Four of the drone's motors hang upside down, and their speed controllers lie on top of the motor base, open to rain and spray. We need a cover, 400 a year.

Datum: the motor axis at the height of the arm tube's axis; x outward along the arm, z up. The base's flat deck is at z −43.5. It is 172 mm wide, ends at x +86 with its corners cut off 50 mm at 45 degrees, and narrows from x −36 to a tail 100 wide behind x −96. On the motor axis a 30 mm bore in it opens upward to the motor's bearings. Threaded M4 lugs in its flanks sit at x ±24, z −28, and the cover's inner face meets them at y ±83. The 50 mm arm tube enters from −x. Its clamp fills x −120 to −38, is 80 wide, and has a central rib up to z +32. The potted controller fills x +17 to +73, is 88 wide and reaches z −3. Water must run off, and any that enters must drain. The controller gives off heat, mainly into the base under it, which the rotor's wash cools. Mechanics remove the cover in the yard.

Rain comes from above, so this is a roof with deep sides. It is moulded in glass-filled nylon, 2.5 mm thick, which stands fertiliser and stays stiff beside a warm controller.

The ridge is at z +43, which leaves 8.5 mm between its underside and the clamp's rib. From there the roof falls at about 52 and then 22 degrees to each side, and the outer end slopes too. Behind x −80 the sides hang 18.5 mm below the deck as aprons. Between them and the base's narrow tail a gap of about 18 mm stays open downward, where water drains and air comes and goes. The ridge is closed. A 5 mm hole there would let warm air out, but also admit a few drops right over the motor's axis. They would fall into the base's open bearing bore and could not drain from it. Little is lost: with the air inside 30 degrees warmer than outside, such a hole would carry off only about 0.2 W.

The side walls have 1.5 degrees of draft, and the notch for the tube, with 0.5 mm of play, opens toward the rim. So the mould needs no slides. The four 4.5 mm screw holes in the flanks are drilled afterwards.

CAD program (CadQuery, mm):

```python
"""Rain cover, drawn upside down: z points down here, so the ridge is at z -43 and the deck at z +43.5."""

from math import radians, tan
import cadquery as cq

TUBE_D = 50
CLEAR = {3: 3.4, 4: 4.5, 5: 5.5, 6: 6.6, 8: 9}  # clearance holes, ISO 273
POD_OUTLINE = [(86, 36), (36, 86), (-36, 86), (-96, 50), (-150, 50)]
POD_CORNER, POD_WALL, POD_DRAFT = 8, 2.5, 1.5
DECK_Z = 43.5
COVER_SCREWS_X = (-24, 24)
COVER_SCREW_Z = 28
RAIN_OUTLINE = [*POD_OUTLINE[:3], (-68, 66), (-77, 71), (-126, 71)]
RAIN_APRON_X, RAIN_APRON_Z = -80, 62
RAIN_SECTION, RAIN_NOSE = [(23, -43), (33, -30), (92, -6)], [(71, -43), (87, -10)]


def both_sides(points):
    """An outline from its half on +y."""
    return [*points, *((x, -y) for x, y in reversed(points))]


def outline(points, radius=0, inset=0):
    """A polygon, drawn in by inset, with round corners."""
    wire = cq.Wire.makePolygon([cq.Vector(x, y, 0) for x, y in points], close=True)
    if inset:
        wire = wire.offset2D(-inset, "intersection")[0]
    sketch = cq.Sketch().face(wire)
    if radius:
        sketch = sketch.vertices().fillet(radius).reset()
    return sketch


def slope(angle):
    return tan(radians(angle))


def pod_plan(half, z, inset=0):
    """A cover's outline at the height z, drawn in by its draft."""
    plan = outline(both_sides(half), POD_CORNER - min(inset, POD_WALL), inset + (DECK_Z - z) * slope(POD_DRAFT))
    return plan.moved(cq.Location(cq.Vector(0, 0, z)))


def tube_notch(x):
    r = TUBE_D / 2 + 0.5
    return (
        cq.Workplane("YZ", origin=(x - 1, 0, 0))
        .moveTo(-r, 0)
        .threePointArc((0, -r), (r, 0))
        .lineTo(TUBE_D / 2 + 2, DECK_Z + 1)
        .lineTo(-TUBE_D / 2 - 2, DECK_Z + 1)
        .close()
        .extrude(16)
    )


def rain_body(inset):
    ridge = RAIN_SECTION[0][1]
    section = [*RAIN_SECTION, (RAIN_SECTION[-1][0], 70)]
    section = [*section, *((-y, z) for y, z in section[::-1])]
    nose = [(-200, ridge - 9), (RAIN_NOSE[0][0] - 4, ridge - 9), (RAIN_NOSE[1][0] + 38, 70), (-200, 70)]
    return (
        cq.Workplane("XY")
        .placeSketch(pod_plan(RAIN_OUTLINE, RAIN_APRON_Z, inset), pod_plan(RAIN_OUTLINE, ridge - 1, inset))
        .loft(ruled=True)
        .intersect(cq.Workplane("YZ").placeSketch(outline(section, 5 - inset, inset)).extrude(200, both=True))
        .intersect(cq.Workplane("XZ").placeSketch(outline(nose, 0, inset)).extrude(200, both=True))
    )


def rain_rim():
    """What lies above the cover's rim: an apron rises on each side of the base's tail."""
    tail = POD_OUTLINE[-1][1] + 1
    above = (
        cq.Workplane("XZ")
        .polyline([(RAIN_APRON_X, DECK_Z), (150, DECK_Z), (150, 120), (-200, 120), (-200, RAIN_APRON_Z), (RAIN_APRON_X - 3, RAIN_APRON_Z)])
        .close()
        .extrude(150, both=True)
    )
    between = (
        cq.Workplane("YZ")
        .polyline([(-tail, DECK_Z), (tail, DECK_Z), (tail + 2, RAIN_APRON_Z), (-tail - 2, RAIN_APRON_Z)])
        .close()
        .extrude(-200)
    )
    return above.union(between)


def rain_moulding():
    return rain_body(0).cut(rain_body(POD_WALL)).cut(tube_notch(RAIN_OUTLINE[-1][0])).cut(rain_rim())


def cover_screws(way):
    """The clearance holes in one side, square to its drafted wall."""
    y = POD_OUTLINE[1][1] - (DECK_Z - COVER_SCREW_Z) * slope(POD_DRAFT)
    wall = cq.Plane(origin=(0, way * y, COVER_SCREW_Z), xDir=(1, 0, 0), normal=(0, way, -slope(POD_DRAFT)))
    return (
        cq.Workplane(wall)
        .workplane(offset=1)
        .pushPoints([(x, 0) for x in COVER_SCREWS_X])
        .circle(CLEAR[4] / 2)
        .extrude(-5)
    )


result = rain_moulding().cut(cover_screws(1)).cut(cover_screws(-1))
```
